This plate closes a fog unit from below and joins it to its plinth. Origin: unit's centre, on the plinth's top face; y to the rear, millimetres.

- Unit above: bottom opening 270 × 252, M4 threads at (±145, −100), (±145, 0), (±145, 100).
- Plinth: screw heads 10 across, 6 high, at (±120, ±106). Its top has 10 mm holes under the unit's six threads and the oscillator's four screws, as room for screw heads and nuts below the plate. Its rear top edge is rounded to 3. Its rear face is at y = 168, with M4 threads at (±45), z = −16, reached from behind.
- Fittings that may drip lie over x ±107, y −38 to 25. Drips must fall through the plinth's 238 × 96 opening, centred.
- On top: a 0.65 kg oscillator, M4 screws at (±84, 63) and (±84, 107); a circuit board, M3 at (±44, −114) and (±44, −62), 7 above the plate.
- Load 230 N down, 52 N sideways in braking.
- The unit is lifted off for service.
- 300 a year.

The unit has to drop into place and be fixed from behind, since nothing can be reached underneath. So the plate locates on the plinth's screw heads: four 11.5 mm holes slip over them with 0.75 mm of play. A 120 mm wide tongue folds down behind the plinth and takes two M4 screws.

It is 3 mm aluminium, laser cut and folded. Aluminium does not rust where drips find a scratch in the powder coat. At 312 × 282 mm it laps the opening by 21 and 15 mm. The weight passes straight through it to the plinth. Even on one screw head, 52 N press its edge with only 52 / (3 × 10) = 1.7 MPa.

A 230 × 88 mm window lies under the fittings, at least 6 mm larger on every side. It is 4 mm smaller all round than the plinth's, so drops off its edge fall clear.

Clinched nuts take the oscillator and clinched standoffs the board, so both are screwed on from above.

The model, in build123d:

```python
"""Atomizer floor."""

from functools import cache
from build123d import *

def both(*points):
    """Each point, and its twin across x = 0."""
    return [(side * p[0], *p[1:]) for p in points for side in (1, -1)]


def four(x, y, at=(0, 0)):
    return [(at[0] + i * x, at[1] + j * y) for j in (-1, 1) for i in (1, -1)]


CLEAR = {3: 3.4, 4: 4.5, 5: 5.5, 6: 6.6}
WIDE = {4: 5.5, 6: 8}                                   # where a folded or formed piece meets its screws
DECK = 3
CLINCH_HOLE = 5.4
STANDOFF_HOLE = 4.2
BAND_TOP = 365
PLINTH_REAR = 196
PLINTH_H = 30
PLINTH_TOP = BAND_TOP + PLINTH_H
TONGUE_W, TONGUE_H, TONGUE_SCREWS = 120, 24, both((45, PLINTH_TOP - 16))
DRIP_WINDOW = (230, 88)
ATOM_Y = 28
PLINTH_POSTS = four(120, 106, (0, ATOM_Y))
DOWEL_HOLE = 11.5
ATOM_FLOOR_W, ATOM_FLOOR_L, ATOM_SCREWS = 312, 282, both((145, -100), (145, 0), (145, 100))
OSCILLATOR_AT = (0, 85)
OSCILLATOR_SCREW = (84, 22)
MIST_AT = (0, -88)
MIST_SCREW = (44, 26)
CUT = Mode.SUBTRACT


def holes(points, d, plane=Plane.XY, reach=10):
    """Round holes through whatever lies within reach of the plane."""
    with Locations(plane):
        with Locations(*points):
            Cylinder(d / 2, 2 * reach, mode=CUT)


def folded(plane, t, *points):
    """The section of a strip, t thick, whose middle line folds at the points with an inside radius of t."""
    with BuildSketch(plane) as strip:
        with BuildLine():
            FilletPolyline(*points, radius=1.5 * t)
        trace(line_width=t)
    return strip.sketch


@cache
def make_atomizer_floor():
    """Drops over the heads of the plinth screws as over dowels; its tongue is screwed to the plinth's rear. It is open under the fittings that may drip."""
    m, rear = DECK / 2, PLINTH_REAR - ATOM_Y
    with BuildPart() as floor:
        with BuildSketch():
            RectangleRounded(ATOM_FLOOR_W, ATOM_FLOOR_L, 8)
        extrude(amount=DECK)
        extrude(folded(Plane.YZ, DECK, (0, m), (rear + m, m), (rear + m, -TONGUE_H)), amount=TONGUE_W / 2, both=True)
        holes([(x, y - ATOM_Y) for x, y in PLINTH_POSTS], DOWEL_HOLE)
        holes(ATOM_SCREWS, CLEAR[4])
        with BuildSketch():
            RectangleRounded(*DRIP_WINDOW, 10)
        extrude(amount=DECK, mode=CUT)
        holes(four(*MIST_SCREW, MIST_AT), STANDOFF_HOLE)
        holes(four(*OSCILLATOR_SCREW, OSCILLATOR_AT), CLINCH_HOLE)
        holes([(x, z - PLINTH_TOP) for x, z in TONGUE_SCREWS], WIDE[4], Plane.XZ.offset(-rear))
    return floor.part


result = make_atomizer_floor()
```
